Each breaker pole is switched by its own finger-safe handle, up for on, with a 69° swing. It turns on a fixed 4.6 mm journal. Positions are from the journal's axis; x is from the pole's left face.

- Case: cheeks at x 1.5 and 12.2, the right one round with 6 mm radius. The nose's front is 3 mm ahead. The inner face of its wall, 1.5 mm ahead below the handle, serves as the on stop.
- Link: 1.5 mm wire, enters from the right as far as x 8, 4.3 mm from the axis. When on, it lies 6° above straight back. It pushes with up to 48 N.
- Return spring: a coil up to 8.5 mm across, ending at x 4.25. When on, its 0.5 mm leg lies 3.8 mm above the axis, reaches 4.2 mm back and pushes up. From below the axis, its fixed leg runs back and up.
- Closed flap: leaves 14.5 mm ahead, 11.5 mm above and 9 mm below.

We make 180,000 a year.

The handle keeps a finger away from live parts, so it is plastic: flame-retardant PA6-GF30, moulded along its axle.

A drum of 6 mm radius fills the space between the cheeks with 0.2 mm to spare on each side. The paddle reaches 12 mm from the axis, 37° up when on and 32° down when off, so the flap shuts in both positions. It overhangs the round right cheek, which gives the finger 11.6 mm instead of 10.3. The link's torque is at most 48 N × 4.3 mm = 206 N·mm, or 17 N at the paddle's end.

The link sits in a 1.6 mm hole. Over 4 mm of wire, 48 N presses with 8 MPa. A ring-shaped core, 5 mm deep, keeps the walls near 1.2 mm but leaves solid material round this hole.

On the left a 2.7 mm deep pocket houses the spring. It is open to the back and below, so the spring's fixed leg stays clear as the handle turns. A hidden lug reaches 8 mm below the axis and meets the nose wall when on.

The part in FreeCAD (millimetres):

```python
"""Handle."""

from math import radians, sin, tan

import FreeCAD as App
import Part
from FreeCAD import Vector

PITCH = 27
WALL = 1.5
DRAFT = 0.6
PLAY = 0.1
SEAM = PITCH / 2
NOSE = 73
AXLE, DRUM_R, DRUM_X = (70, 55), 6, (1.7, 12)
AXLE_SLEEVE_R = 2.3
PADDLE_ANGLE = 37
CRANK_R = 4.3
CRANK_ANGLE = 174
PADDLE = [(3, -3.4), (12, -2, 1.4), (12, 2, 1.4), (3, 2.2)]
LINK_D = 1.5
TORSION_R = 3.8
TORSION_WIRE = 0.5
TORSION_X = 4
SIDE = App.Rotation(Vector(0, -1, 0), Vector(0, 0, 1), Vector(-1, 0, 0), "ZXY")  # drawn as (u, z, -x)


def turned(shape, angle):
    return shape.rotated(Vector(0, 0, 0), Vector(0, 0, 1), angle)


def poly(corners, x, inset=0):
    """The wire of a convex polygon at x, moved in by inset; a third number rounds its corner."""
    points = [Vector(c[0], c[1], -x) for c in corners]
    arcs = []
    for i, point in enumerate(points):
        back = (points[i - 1] - point).normalize()
        ahead = (points[(i + 1) % len(points)] - point).normalize()
        half = back.getAngle(ahead) / 2
        inward = (back + ahead).normalize()
        tip = point + inward * (inset / sin(half))
        radius = corners[i][2] - inset if len(corners[i]) == 3 else 0
        reach = radius / tan(half)
        middle = tip + inward * (radius / sin(half) - radius)
        arcs.append((tip + back * reach, middle, tip + ahead * reach, radius))
    edges = []
    for i, (first, middle, last, radius) in enumerate(arcs):
        edges.append(Part.LineSegment(arcs[i - 1][2], first).toShape())
        if radius:
            edges.append(Part.Arc(first, middle, last).toShape())
    return Part.Wire(edges)


def drafted_poly(corners, start, end, draft=DRAFT):
    """A polygon at start, extruded to end; it narrows by draft degrees."""
    inset = abs(end - start) * tan(radians(draft))
    return Part.makeLoft([poly(corners, start), poly(corners, end, inset)], True, True)


def drafted_disc(radius, start, end, draft=DRAFT):
    """A disc at start, extruded to end; it narrows by draft degrees."""
    length = abs(end - start)
    return Part.makeCone(radius, radius - length * tan(radians(draft)), length,
                         Vector(0, 0, -start), Vector(0, 0, start - end))


left, right = DRUM_X

paddle = drafted_poly(PADDLE, right, left).fuse(drafted_poly(PADDLE, right, SEAM - 0.2))
handle = turned(paddle, PADDLE_ANGLE)

# the paddle overhangs the cheek
handle = handle.cut(Part.makeCylinder(DRUM_R + 0.3, SEAM - right, Vector(0, 0, -SEAM)))

drum = turned(drafted_disc(DRUM_R, right, left), PADDLE_ANGLE)  # seam under the paddle
lug_end = NOSE - WALL - AXLE[0] + PLAY
lug = drafted_poly([(-1, -8), (lug_end, -8), (lug_end, 0), (-1, 0)], right, left)  # stop lug
handle = handle.multiFuse([drum, lug]).removeSplitter()

# room for the return spring
room_end = TORSION_X + 0.4
room = Part.makeCylinder(4.5, room_end - left, Vector(0, 0, -room_end))
handle = handle.cut(turned(room, 180))  # seam on the open side
handle = handle.cut(Part.makeBox(1.8 + 7, TORSION_R + TORSION_WIRE / 2 + 9, room_end - left,
                                 Vector(-7, -9, -room_end)))

# cored
core = drafted_disc(4.8, right, 7).cut(drafted_disc(3.5, right, 7, -DRAFT))
web = [(0, -2.1), (DRUM_R, -2.1), (DRUM_R, 2.1), (0, 2.1)]
core = core.cut(drafted_poly(web, right, 7, -DRAFT))
handle = handle.cut(turned(core, CRANK_ANGLE))

handle = handle.cut(drafted_disc(AXLE_SLEEVE_R + PLAY, TORSION_X, right))

link = Part.makeCylinder(LINK_D / 2 + 0.05, right - left, Vector(CRANK_R, 0, -right))
handle = handle.cut(turned(link, CRANK_ANGLE))

result = handle.removeSplitter()
result.Placement = App.Placement(Vector(0, 0, 0), SIDE)
Part.show(result)
```
